First link of a wafer arm in high vacuum, housing a belt from shoulder to elbow. Datum: shoulder axis, shaft's face z = 0; elbow at x −200, inside toward −z.

- Shaft: spigot 29.96 x 3, flange 51, six M3 threads on 43 from 0°, 4 mm pin at (0, 21.5) passing through.
- Elbow: axle 12 h6, head 23.5 on z = 0; a bearing's inner ring seats at z −5.
- Belt: z −5 to −14.5. Pulleys 63.3 mm across at the shoulder, 40 at the elbow.
- Belt roller: 28 mm, circling its M4 screw at (−96.5, 13) with 3.5 mm throw, seated at z −6.
- Flag: 5 x 2 mm, x −250 to −215, flush, M2 screw at −224.5.

A 2.5 mm cover closes the link; the next link passes at z −20. The cover's and the flag's screws are vented, so their blind threads trap no air. Loads: 3 N m bending at the shoulder, 1.3 at the elbow, belt 180 N. 120 a year.

Height is the tightest limit: 20 mm to the next link. The link takes 16.5 and its cover 2.5, which leaves 1 mm.

It is pocket-milled from 6061, which is light and clean in vacuum. Shoulder and elbow bores are cut from the open side in one set-up, so the two axes stay parallel.

The closed face is 3.5 mm thick, enough to sink the M3 root screws from inside. The walls are 6.5 mm and take nine M3 threads for the cover. The outline tapers from 39 to 28 mm radius; at the shoulder that leaves 0.8 mm round the pulley.

The roller needs 17.5 mm round its screw, so the pocket widens there to 18 and the wall thins to about 2.7 mm. A boss brings its seat to z −6.

The elbow's bore is 12.02 mm in a 14.5 mm boss, which touches only the bearing's inner ring. The flag lies in a slot 2 mm deep.

CAD program (OpenSCAD, mm):

```openscad
// Upper arm.

$fn = 96;
eps = 0.01;

PITCH = [[2, 0.4], [2.5, 0.45], [3, 0.5], [4, 0.7], [5, 0.8], [6, 1]];
CLEAR = [[2, 2.4], [2.5, 2.9], [3, 3.4], [4, 4.5], [5, 5.5]];
SINK = 2.24;  // ISO 10642 head, in thread diameters
POINT = 140;  // drill point
LEAD = 0.3;  // lead-in chamfer
DOWEL = 4;
DOWEL_FIT = 0.02;  // a dowel's holes are reamed this much under where it is pressed, and over where it slips
EASY = DOWEL + DOWEL_FIT;

function ring_of(d, count) =
    [for (k = [0 : count - 1]) d / 2 * [cos(360 * k / count), sin(360 * k / count)]];

SMALL_BEARING = [12, 21, 5];
AXLE_BORE = SMALL_BEARING[0] + DOWEL_FIT;
OUTER_SPIGOT = 30;
ROOT_PCD = 43;
NOSE = 14.5;
ROOT_BOLTS = ring_of(ROOT_PCD, 6);
ROOT_PIN = [0, ROOT_PCD / 2];
LINK = 200;
ROOT_R = 39;
TIP_R = 28;
LINK_T = 16.5;
CEILING = 3.5;
RIM = 6.5;
SCREW_LINE = 4;
// the tensioner sets the 550 belt's path from 548.5 to 552.1
ROLLER_X = -100;
ROLLER_Y = 13;
THROW = 3.5;
ROLLER_ROOM = 18;
BOSS_D = 10;
BOSS_Z = -6;
TENSIONER = [ROLLER_X + THROW, ROLLER_Y];
ELBOW_SEAT = -5;
FLAG_W = 5;
FLAG_T = 2;
FLAG_X = [-250, -215];
FLAG_SCREW_X = -224.5;
FLAG_PLAY = 0.4;
TAPER = asin((ROOT_R - TIP_R) / LINK);

// The distance of the screw line from the link's axis, square to the rim, abreast of x.
function rim_r(x) = ROOT_R + (ROOT_R - TIP_R) * x / LINK - SCREW_LINE;

// The place of a screw in a link's rim, abreast of x.
function rim_point(x, side) = [x - rim_r(x) * sin(TAPER), side * rim_r(x) * cos(TAPER)];

COVER_BOLTS = concat(
    [for (x = [-8, -68, -132, -192], s = [-1, 1]) rim_point(x, s)],
    [[ROOT_R - SCREW_LINE, 0]]
);

function cone(d) = d / 2 / tan(POINT / 2);

// How deep the tap drill goes at its full diameter.
function drilled(d, thread) = thread + 2 * lookup(d, PITCH);

// The holes go down from z = 0.
module tapped_hole(d, thread) {
    core = d - lookup(d, PITCH);
    deep = drilled(d, thread);
    rotate_extrude()
        polygon([
            [0, eps], [d / 2, eps], [d / 2, -thread], [core / 2, -thread],
            [core / 2, -deep], [0, -deep - cone(core)]
        ]);
}

module pilot_hole(d, deep) {
    rotate_extrude()
        polygon([
            [0, eps], [d / 2 + LEAD, eps], [d / 2 + LEAD, 0],
            [d / 2, -LEAD], [d / 2, -deep], [0, -deep]
        ]);
}

module countersunk_hole(d, head, deep) {
    rotate_extrude()
        polygon([
            [0, eps], [head / 2, eps], [head / 2, 0],
            [d / 2, -(head - d) / 2], [d / 2, -deep], [0, -deep]
        ]);
}

module through_hole(d) {
    translate([0, 0, -LINK_T - eps])
        cylinder(h = LINK_T + 2 * eps, d = d);
}

module from_below(points, z) {
    for (p = points)
        translate([p[0], p[1], z])
            rotate([180, 0, 0])
                children();
}

COVER_THREAD = 6.5;
FLAG_THREAD = 5;

module link_outline(inset = 0) {
    hull() {
        circle(r = ROOT_R - inset, $fn = 240);
        translate([-LINK, 0])
            circle(r = TIP_R - inset, $fn = 240);
    }
}

// What both links share: the room for the belt, the tensioner's boss and the cover's threads.
module link_shell() {
    difference() {
        union() {
            difference() {
                translate([0, 0, -LINK_T])
                    linear_extrude(LINK_T)
                        link_outline();
                translate([0, 0, -LINK_T - eps])
                    linear_extrude(LINK_T - CEILING + eps)
                        union() {
                            link_outline(RIM);
                            translate(TENSIONER)
                                circle(r = ROLLER_ROOM, $fn = 180);
                        }
            }
            translate([TENSIONER[0], TENSIONER[1], BOSS_Z])
                cylinder(h = -BOSS_Z, d = BOSS_D);
        }
        translate(TENSIONER)
            through_hole(4);
        from_below(COVER_BOLTS, -LINK_T)
            tapped_hole(3, COVER_THREAD);
    }
}

difference() {
    union() {
        link_shell();
        translate([-LINK, 0, ELBOW_SEAT])
            cylinder(h = -ELBOW_SEAT, d = NOSE);
    }
    translate([-LINK, 0])
        pilot_hole(AXLE_BORE, -ELBOW_SEAT + eps);
    pilot_hole(OUTER_SPIGOT, CEILING + eps, $fn = 180);
    translate(ROOT_PIN)
        through_hole(EASY);
    from_below(ROOT_BOLTS, -CEILING)
        countersunk_hole(lookup(3, CLEAR), SINK * 3, CEILING + eps);

    // seat of the tip flag
    translate([0, 0, -FLAG_T])
        linear_extrude(FLAG_T + eps)
            hull()
                for (x = [FLAG_X[0] + FLAG_W / 2, FLAG_X[1] - FLAG_W / 2])
                    translate([x, 0])
                        circle(d = FLAG_W + FLAG_PLAY);
    translate([FLAG_SCREW_X, 0, -FLAG_T])
        tapped_hole(2, FLAG_THREAD);
}
```
